- Gives the gripper its signals and air on top of a robot's outer arm, and carries the button that frees the vertical axis.
- Datum: the centre of four M3 screw points at (±35, ±26) on the cover's flat roof; x toward the elbow.
- The roof is flat from x -50 to 55 and at least 35 to each side. Its window, 72 x 42, is centred at x -4.
- To carry: a 26-pin D socket mounted from behind (flange 39.2 x 12.5, cut-out 28.8 x 11.4, posts 33.3 apart); two M12 air unions and an M12 button, nuts 14 across flats; an M4 earth stud pressed in from outside.
- When the cover comes off, the wired panel must pass through the window.
- The inner arm sweeps 48 mm above the roof.
- Plugged by hand, indoors, 300 a year.

Everything that the panel carries must hang inside a 72 x 42 mm window, while its edge covers the window and reaches the screws. That gives a plate of 86 x 60 mm with R5 corners. Turned on edge, its 60 mm side passes the 72 mm opening.

It is laser-cut from 1.5 mm stainless 304, stiff enough for hand-pushed plugs, and painted dark with the earth stud's seat left bare. The stud must be the hardened kind, since a plain steel one doesn't clinch in 304.

The D socket lies across the panel at x 24, where its 39.2 mm flange clears the window by 1.4 mm at each end. The air unions follow at x 4, 22 mm apart, so a spanner can turn either nut. The button is alone at x -29, away from the plugs. With 46 mm left under the inner arm, the D plug needs a side-entry hood.

The part in FreeCAD (millimetres):

```python
"""User panel. x = 0 is the elbow's axis, so the centre of the four screws lies at x = -123; z = 0 is the roof."""

import FreeCAD as App
import Part
from FreeCAD import Vector

CLEAR = {3: 3.4, 4: 4.5, 5: 5.5, 8: 9}


def both(*places):
    """Each place, and its twin across the middle plane."""
    return [(x, side * y) for x, y in places for side in (-1, 1)]


PANEL_T = 1.5
D_SUB = dict(length=39.2, width=12.5, shell_l=25, shell_w=8.2, shell_h=6, tail=9, tail_l=26.5, holes=33.3, cut_l=28.8, cut_w=11.4)  # DA shell, 26 pins, and its cut-out for rear mounting (IEC 60807-3, MIL-DTL-24308)
BULKHEAD_D = 12
USER_PANEL_X, USER_PANEL_L, USER_PANEL_W = -123, 86, 60
USER_FRONT_HOLES, USER_REAR_HOLES = both((USER_PANEL_X - 35, 26)), both((USER_PANEL_X + 35, 26))
D_SUB_X, USER_AIR, BUTTON_X = -99, both((-119, 11)), -152  # the inner arm passes 46 above the panel: the D socket takes a side-entry hood, 36 high, and the air takes elbows
PANEL_STUD = dict(at=(-136, 12), d=4, length=10, nut_af=7, nut_h=3.2)  # self-clinching, for the earth lead


def rounded(length, width, radius, x=0):
    box = Part.makeBox(length, width, PANEL_T, Vector(x - length / 2, -width / 2, 0))
    return box.makeFillet(radius, [e for e in box.Edges if e.BoundBox.ZLength > PANEL_T / 2])


def holes(radius, *places):
    return [Part.makeCylinder(radius, PANEL_T, Vector(x, y, 0)) for x, y in places]


def d_sub_cut_out():
    """The plug's shell enters it too. The posts' holes open into it, as the laser would burn the webs away."""
    r, y = CLEAR[3] / 2, D_SUB["holes"] / 2
    slot = Part.Wire([
        Part.LineSegment(Vector(r, -y, 0), Vector(r, y, 0)).toShape(),
        Part.Arc(Vector(r, y, 0), Vector(0, y + r, 0), Vector(-r, y, 0)).toShape(),
        Part.LineSegment(Vector(-r, y, 0), Vector(-r, -y, 0)).toShape(),
        Part.Arc(Vector(-r, -y, 0), Vector(0, -y - r, 0), Vector(r, -y, 0)).toShape(),
    ])
    opening = rounded(D_SUB["cut_w"], D_SUB["cut_l"], 2)
    return opening.fuse(Part.Face(slot).extrude(Vector(0, 0, PANEL_T))).removeSplitter()


panel = rounded(USER_PANEL_L, USER_PANEL_W, 5, USER_PANEL_X)
cuts = holes(CLEAR[3] / 2, *USER_FRONT_HOLES, *USER_REAR_HOLES)
cuts += holes(BULKHEAD_D / 2 + 0.15, *USER_AIR, (BUTTON_X, 0))
cuts.append(d_sub_cut_out().translated(Vector(D_SUB_X, 0, 0)))
cuts += holes(PANEL_STUD["d"] / 2, PANEL_STUD["at"])
panel = panel.cut(cuts).removeSplitter()

result = panel
Part.show(result)
```
